- Keeps a strapped battery pack from sliding on a quadcopter's deck, and off the screw heads.
- The pack weighs 1.3 kg and bears down with up to 88 N in a full-thrust climb without payload.
- Measured from the midpoint between the rotors, x forward: the deck is flat and 28 mm wide at the waist. It widens to 32.8 mm between x = -42 and -34.5, and narrows to nearly 26 mm at x = -64.
- Button heads, 5.7 mm across and 1.65 mm high, stand at (±36.5, ±10.25).
- A deck opening from x = -73.5 to -45.5, 10.8 mm wide, must stay clear.
- Sun, dust and temperatures up to 40 °C; 2,000 a year.

Grip and a little height are all that is needed, so this is self-adhesive EPDM sheet, which stands sun and weather. A steel-rule die cuts the whole outline in one stroke.

At 3 mm thick, the pad holds the pack 1.35 mm above the screw heads before it is squeezed. It runs from x = -63.5 to 30.5 and stops 3 mm short of the front heads. The rear heads stand in 6.2 mm holes. Two legs pass either side of the deck opening.

Ten triangular windows take out about 500 mm² and save nearly 2 g. The ribs between them are at least 2.8 mm wide, close to the sheet's thickness, so they cut cleanly and do not fold over when the pack is pushed on. The windows' corners have 0.5 mm radii, which the bent rule can follow.

The part in CadQuery (millimetres):

```python
"""Battery pad. The sheet is bought with a fine pimpled face, which is drawn plain."""

import cadquery as cq

WAIST_POST = (36.5, 10.25)
DECK_WAIST = [(-46, 14.3, 3), (-42, 16.4, 3), (-34.5, 16.4, 3), (-31, 14, 2)]
PAD_T = 3  # the pack lies 1.35 above the deck screws' heads
PAD_WINDOW_R, PAD_EYE = 0.5, 6.2
PAD_EDGE = [(-40.5, 0, 1), (-44, 5.6, 1), (-63.5, 5.6, 2), (-63.5, 12, 3), *DECK_WAIST, (30.5, 14, 1), (30.5, 11, 1), (15.5, 0, 1)]
PAD_WINDOWS = [[(-36, 1.8), (-19.5, 1.8), (-29.5, 8.8)], [(-25.5, 9.6), (-16, 2.8), (-7.5, 9.6)], [(-12.3, 1.8), (-2.3, 1.8), (-2.3, 9.8)],
               [(1, 1.8), (10.5, 1.8), (1, 9.8)], [(6, 9.6), (14, 2.8), (23, 9.6)]]


def pair(x, y):
    return [(x, y), (x, -y)]


def both_sides(half):
    """The whole of an outline that is symmetric about x; square ends on the centre line drop out."""
    return [c for c in half if c[1] or c[2]] + [(x, -y, r) for x, y, r in half[::-1] if y]


def upright_at(spots):
    """A test for the upright edges that stand on the given points."""
    return lambda e: any(abs(e.Center().x - x) < 0.01 and abs(e.Center().y - y) < 0.01 for x, y in spots)


corners = both_sides(PAD_EDGE)
pad = cq.Workplane("XY").polyline([(x, y) for x, y, _ in corners]).close().extrude(PAD_T)
for radius in (1, 2, 3):
    spots = [(x, y) for x, y, r in corners if r == radius]
    pad = pad.edges("|Z").filter(upright_at(spots)).fillet(radius)

for window in PAD_WINDOWS:
    opening = cq.Workplane("XY").polyline(window).close().extrude(PAD_T).edges("|Z").fillet(PAD_WINDOW_R)
    pad = pad.cut(opening).cut(opening.mirror("XZ"))

eyes = cq.Workplane("XY").pushPoints(pair(-WAIST_POST[0], WAIST_POST[1])).circle(PAD_EYE / 2).extrude(PAD_T)
pad = pad.cut(eyes)

result = pad
```
